Each desk stands on two welded leg frames, and this is the member that bolts up against the tray. It joins two vertical posts of 50 x 25 mm steel tube with 1.5 mm walls, 50 mm across the frame. The posts' outer faces are 620 mm apart.

The tray floor above has M6 threaded inserts at 70, 230, 390 and 550 mm from the rear post's outer face, on the frame's centreline. Customers fit the legs with a hex key from below, using M6 x 12 button screws with 10.5 mm heads. No screw head may stand out where knees pass, and the frame should take little knee height. With everything piled at one end of the desk, one frame carries up to 1,900 N. Volume is 8,000 a year, and the frames are powder coated.

Matching the posts' 50 x 25 x 1.5 mm mild steel tube lets the corners be plain mitres, with no open ends to cap. Laid flat, the bar takes only 25 mm of knee height. The weakest sections are at the inner screw holes. If all 1,900 N stood over one of them, 275 N m over 1,430 mm³ would be 192 MPa, inside the 235 MPa yield.

The screws bear on the inside of the upper wall, through 7 mm holes. In the lower wall, 13 mm holes let the 10.5 mm heads and the key pass. An M6 x 12 screw therefore keeps 10.5 mm of thread for the insert, and its head stays hidden in the tube. Clamping through the whole section would need longer screws and could crush the thin walls.

The tube is mitre sawn, drilled, MIG welded to the posts and coated.

The model, in FreeCAD:

```python
"""Top bar. The bolts bear inside the tube; their heads pass through the key holes.

Drawn upside down: the upper face, against the tray, lies on z = 0. x runs from the rear post's outer face.
"""

import FreeCAD as App
import Part
from FreeCAD import Vector

LEG_W = 50
LEG_T = 25
LEG_R = 2
LEG_WALL = 1.5
LOOP_L = 620
LEG_BOLT_X = (70, 230, 390, 550)
LEG_HOLE = 7
KEY_HOLE = 13


def rounded_bar(length, inset, radius):
    """Bar along x, inset from the leg's outer faces, with its long edges rounded."""
    width = LEG_W - 2 * inset
    height = LEG_T - 2 * inset
    bar = Part.makeBox(length, width, height, Vector(0, -width / 2, inset))
    long_edges = [e for e in bar.Edges if abs(e.tangentAt(e.FirstParameter).x) > 0.99]
    return bar.makeFillet(radius, long_edges)


def mitred_tube(length):
    """Leg tube along x, mitred at both ends; its long, outer face lies on z = 0."""
    outer = rounded_bar(length, 0, LEG_R)
    bore = rounded_bar(length, LEG_WALL, LEG_R - LEG_WALL)
    profile = [(0, 0), (length, 0), (length - LEG_T, LEG_T), (LEG_T, LEG_T), (0, 0)]
    wire = Part.makePolygon([Vector(x, -LEG_W, z) for x, z in profile])
    mitre = Part.Face(wire).extrude(Vector(0, 2 * LEG_W, 0))
    return outer.cut(bore).common(mitre)


result = mitred_tube(LOOP_L)
for x in LEG_BOLT_X:
    key_hole = Part.makeCylinder(KEY_HOLE / 2, 2 * LEG_WALL, Vector(x, 0, LEG_T - 2 * LEG_WALL))
    leg_hole = Part.makeCylinder(LEG_HOLE / 2, LEG_T, Vector(x, 0, 0))
    result = result.cut(key_hole).cut(leg_hole)

Part.show(result)
```
